An upright thruster sits on each flank of an underwater vehicle. This piece fastens it to the side frame, and must let it come off while the hull stays in the cage.

Datum: the point on the frame's outer face behind the middle of the thruster's pad.
- Frame: two M5 threads, 32 mm below the datum and 24 mm to each side, reached from outside only. Four 6.5 mm holes face the pad's screws.
- Thruster: four M3 threads on a 19 mm circle, two level and two one above the other. A 30 × 30 mm spacer lies between pad and this piece.
- The duct reaches 17 mm below the datum. Its axis is 61 mm out from the frame. On that axis the thruster's tail cone, just under 40 mm thick where it leaves the duct, tapers to a tip 40 mm below the datum.
- Loads at the axis: thrust of 50 N up or 40 N down; 160 N up when it is used as a handle.
- Two a year, for pool water.

Screws behind the duct can't be reached, so the plate reaches down past it. The thruster is screwed to the plate first, with the M3 heads on the back, where the frame's 6.5 mm holes swallow them. Two M5 screws below the duct then hold the whole unit.

The outline follows: 30 mm wide behind the spacer, widening to 68 mm at the foot for the two 5.5 mm holes.

When lifted, the plate pivots on its top edge, 47 mm above the M5 screws. They pull 160 × 61 / 47 = 208 N together. At the spacer's lower edge, 17 mm above them, that bends a section of 30 × 4 mm: 208 × 17 / 80 = 44 MPa, well under the 193 MPa yield of 5052-H32.

It stays flat, so the laser finishes it in one cut. Being symmetrical, it fits either flank.

The model, in FreeCAD:

```python
"""Heave plate. Its two screws lie below the duct and beside the tail cone, so the thruster comes off while the hull stays in the cage."""

import FreeCAD as App
import Part
from FreeCAD import Vector

CLEAR = {2.2: 2.4, 3: 3.4, 4: 4.5, 5: 5.5}
WING_CORNER = 4
HEAVE_T = 4
SPACER = 30
HEAVE_EAR = 24
HEAVE_EAR_H = 20
HEAVE_EAR_DROP = 32
MOUNT_PCD = 19
SIDES = (-1, 1)


def mount_holes(x, y):
    return [(x + i * MOUNT_PCD / 2, y + j * MOUNT_PCD / 2) for i, j in ((-1, 0), (1, 0), (0, -1), (0, 1))]


HEAVE_EARS = [(s * HEAVE_EAR, -HEAVE_EAR_DROP) for s in SIDES]

end, half, r = HEAVE_EAR + HEAVE_EAR_H / 2, SPACER / 2, WING_CORNER
low, high = (-HEAVE_EAR_DROP + s * HEAVE_EAR_H / 2 for s in SIDES)
side = [(end, low), (end, high), (half, -half), (half, half)]
corners = [Vector(x, y, 0) for x, y in side + [(-x, y) for x, y in side[::-1]]]
plate = Part.Face(Part.makePolygon(corners + corners[:1])).extrude(Vector(0, 0, HEAVE_T))

# all upright corners are rounded but the top two
uprights = [e for e in plate.Edges if e.BoundBox.ZLength > HEAVE_T / 2 and e.CenterOfMass.y < 0]
plate = plate.makeFillet(r, uprights)

holes = [Part.makeCylinder(CLEAR[3] / 2, HEAVE_T + 2, Vector(x, y, -1)) for x, y in mount_holes(0, 0)]
holes += [Part.makeCylinder(CLEAR[5] / 2, HEAVE_T + 2, Vector(x, y, -1)) for x, y in HEAVE_EARS]

result = plate.cut(holes)
Part.show(result)
```
